- Lets a small roller in a toy's sole turn forward only. When the boot is pushed back, the pawl must hold the roller; when the boot moves forward, it must ride over the teeth.
- Pivot (datum): a fixed peg of 2.2 mm, between two faces 5 mm apart.
- Roller axle: 8 mm behind the pivot and 3 mm below it.
- Ratchet on the roller: ten saw teeth, tips at radius 3.8, roots at 2.9, with radial faces that move rearward over the top when the boot is pushed back. The teeth are 2.1 mm wide. They start 1.45 mm to one side of the pawl's middle plane and end 0.65 mm to the other, and the tyre lies directly beside the first side.
- A fixed 2.4 mm pin, 6 behind the pivot and 6.2 above, limits the lift.
- Load: about 5 N at one tooth, once a second for hours.
- Dry, some dust, no upkeep. Left and right boots both use it.
- 800,000 a year.

At four to a toy, a return spring for each would mean 800,000 more tiny pieces to place by hand. The pawl falls by its own weight instead, so it must swing freely: acetal on a plastic peg, with a 2.38 mm eye on 2.2 mm.

It reaches back over the top of the ratchet and ends in a hook. The hook's face stands 8.1 mm behind the pivot, 0.1 mm past the axle, square to the tooth it catches. The tooth pulls the pawl, so the arm is in tension and cannot buckle. Above the tooth tips the arm is cut away by 0.5 mm.

The arm is 2.3 × 2.2 mm. With 5 N acting 2 mm below its middle, it sees about 6 MPa. The 2.2 mm thickness leaves 0.35 mm to the tyre, and the eye, 4.6 mm long, limits the tilt to about 2.2°. At the hook's end, 9.6 mm from the pivot, that is nearly 0.4 mm, and the eye's play between its two faces adds 0.1 mm. So the hook can rub on the tyre. Whether the drag then keeps the pawl from falling is to be tested.

It is the same on both faces and fits either boot. It is injection moulded and gated at the eye's rim, clear of the faces that run.

The part in FreeCAD (millimetres):

```python
"""Pawl."""

import math
import FreeCAD as App
import Part
from FreeCAD import Vector

PEG_D = 2.2
PAWL_THICK, PAWL_HUB = 2.2, 4.6
PAWL = ((-2.3, -2.3, 2.2), (2.3, -2.3, 2.2), (2.3, 0.4, 0.5), (4.6, 1.3, 1), (8.1, 1.3, 0), (8.1, -0.07, 0),
        (9.6, 0.5, 0.3), (9.6, 3.6, 1), (4, 3.6, 3), (-2.3, 2.3, 2.2))


def outline(corners, z=0):
    """The closed wire through corners that run anticlockwise."""
    points, arcs, edges = [Vector(x, y, z) for x, y, _ in corners], [], []
    for k, (*_, r) in enumerate(corners):
        corner = points[k]
        come, go = (corner - points[k - 1]).normalize(), (points[(k + 1) % len(points)] - corner).normalize()
        turn = math.atan2(come.cross(go).z, come.dot(go))
        outward = Vector(come.y + go.y, -come.x - go.x, 0).normalize()
        back = r * abs(math.tan(turn / 2))
        arcs.append((corner - come * back, corner - outward * math.copysign(r / math.cos(turn / 2) - r, turn), corner + go * back))
    for (start, middle, end), following in zip(arcs, arcs[1:] + arcs[:1]):
        if start != end:
            edges.append(Part.Arc(start, middle, end).toShape())
        edges.append(Part.LineSegment(end, following[0]).toShape())
    return Part.Wire(edges)


pawl = Part.Face(outline(PAWL, -PAWL_THICK / 2)).extrude(Vector(0, 0, PAWL_THICK))
pawl = pawl.fuse(Part.makeCylinder(2.1, PAWL_HUB, Vector(0, 0, -PAWL_HUB / 2)))
pawl = pawl.cut(Part.makeCylinder(PEG_D / 2 + 0.09, PAWL_HUB + 2, Vector(0, 0, -PAWL_HUB / 2 - 1)))

result = pawl.removeSplitter()
Part.show(result)
```
